Needed: the long arm of a hand pump's lever, between a cast socket and a soft push-on grip.

Datum: the socket's mouth.
- Inwards, the socket is bored 24.6 mm for 25 mm, then threaded M24 × 1.5 to 44.5 mm, with its floor at 47.5 mm.
- Outwards, the middle of the hand must be 390 mm from the mouth, within 5 mm, for the lever ratio.
- The grip is 123 mm long with a 24.6 mm bore, closed by a 3.5 mm end, and holds by its own stretch.
- The grip's end may be no more than 520 mm from the mouth.
- A user leans on the grip with 500 N.
- Wet floors and rough handling.
- 4,000 a year.

Bending at the socket governs. I use S355 tube, 25 × 4 mm, sawn to 491 mm, turned at one end and painted. It goes 41 mm into the socket, which puts the grip's middle 392 mm from the mouth. The plain 25 mm outside stretches the grip by 0.4 mm.

The end has 13 mm of M24 × 1.5 thread, then a 24.55 mm journal that fits the socket's bore. At the mouth the journal sees 500 × 392 / 1,119 mm³ = 175 MPa.

Between thread and journal is a 22 mm relief, 3 mm wide with 1 mm corner radii, which leaves a shoulder to tighten against. If the journal carried nothing, this relief would see 311 MPa, still under the 355 MPa yield. With a 2.5 mm wall it would see about 630 MPa, hence the thick tube.

CAD program (CadQuery, mm):

```python
"""Handle. z = 0 is its threaded inner end; the socket's mouth is at z = 41, and the grip is towards +z."""

import cadquery as cq

PLAY = 0.05  # of the journal in the socket's bore
GUIDE_D = 24.6
GUIDE_L = 25
HANDLE_D, HANDLE_WALL, HANDLE_L, HANDLE_IN, HANDLE_THREAD = 25, 4, 491, 41, (24, 1.5)
UNDERCUT_D, UNDERCUT_W, UNDERCUT_R, SHOULDER_AT = 22, 3, 1, HANDLE_IN - GUIDE_L  # round thread relief
HANDLE_FORM = [
    (11, 0),
    (HANDLE_THREAD[0] / 2, 1),
    (HANDLE_THREAD[0] / 2, SHOULDER_AT - 2),
    ((GUIDE_D - PLAY) / 2, SHOULDER_AT - 1),
    ((GUIDE_D - PLAY) / 2, HANDLE_IN + 1),
    (HANDLE_D / 2, HANDLE_IN + 2),
]

tube = (
    cq.Workplane("XZ")
    .polyline([(0, 0)] + HANDLE_FORM + [(HANDLE_D / 2, HANDLE_L), (0, HANDLE_L)])
    .close()
    .revolve(360, (0, 0), (0, 1))
)

undercut = (
    cq.Workplane("XZ")
    .moveTo((UNDERCUT_D + HANDLE_D) / 2, SHOULDER_AT - UNDERCUT_W / 2)
    .rect(HANDLE_D - 2 * UNDERCUT_R, UNDERCUT_W - 2 * UNDERCUT_R)
    .offset2D(UNDERCUT_R)
    .revolve(360, (0, 0), (0, 1))
)

bore = cq.Workplane("XY").circle(HANDLE_D / 2 - HANDLE_WALL).extrude(HANDLE_L)

result = tube.cut(undercut).cut(bore)
```
